- Joins a lifting arm and its companion lever to the cross shaft that keeps both sides of a mower deck in step.
- Shaft: 19.05 mm diameter, with an 8 mm cross hole 19.5 mm from the arm's outer face.
- Arm: 9.53 mm plate with a 35.2 mm hole, its outer face at 0.
- Lever: 4.76 mm plate with a 35.2 mm hole, from 30.0 to 34.8 mm. Both plates are welded on.
- A shim of 28 mm outside diameter runs against the outer face.
- An 8 x 32 mm spring pin passes through hub and shaft.
- Torque: up to 230 N·m, if one actuator stalls against a jam on the other side.
- Swings 30°, outdoors. 1,000 a year.

Torque has to pass from two welded plates into a removable shaft, so the hub is a thick sleeve with a cross pin. It is turned from S355 bar, which welds readily to the plates.

The outside is 34.925 mm, an easy fit in the plates' holes. The bore is 19.2 mm, so the shaft slides through with 0.15 mm of play. That leaves a wall of 7.9 mm. The pin's ends are tapered, so it bears on only 4.6 mm of each wall. At 230 N·m it presses there with 230 / 0.0238 = 9.7 kN, over 4.6 × 8 mm: 263 MPa. That is 17% over the yield of S235, which is 225 MPa in bar this thick, so in that steel a jam could widen the cross hole. S355 yields at 345 MPa, and the pin's pressure stays 24% below that.

At 40 mm long, the hub stands 5 mm past the lever and leaves a shoulder for its weld. The cross hole, 19.5 mm from the outer face, falls between the two plates, where the pin can be driven in. The 32 mm pin stays below the hub's surface. The outer face is plain, as a seat for the shim.

The model, in CadQuery:

```python
"""Crank hub, turned from S355 bar."""

import cadquery as cq

HUB_D = 34.925
HUB_BORE = 19.2
HUB_L = 40
HUB_PIN = 19.5
EDGE = 0.5


def make_crank_hub():
    # a plain sleeve with broken edges
    hub = (
        cq.Workplane("XY")
        .circle(HUB_D / 2)
        .circle(HUB_BORE / 2)
        .extrude(HUB_L)
        .edges("%CIRCLE")
        .chamfer(EDGE)
    )
    pin_hole = (
        cq.Workplane("YZ", origin=(0, 0, HUB_PIN))
        .circle(8 / 2)
        .extrude(HUB_D, both=True)
    )
    return hub.cut(pin_hole)


result = make_crank_hub()
```
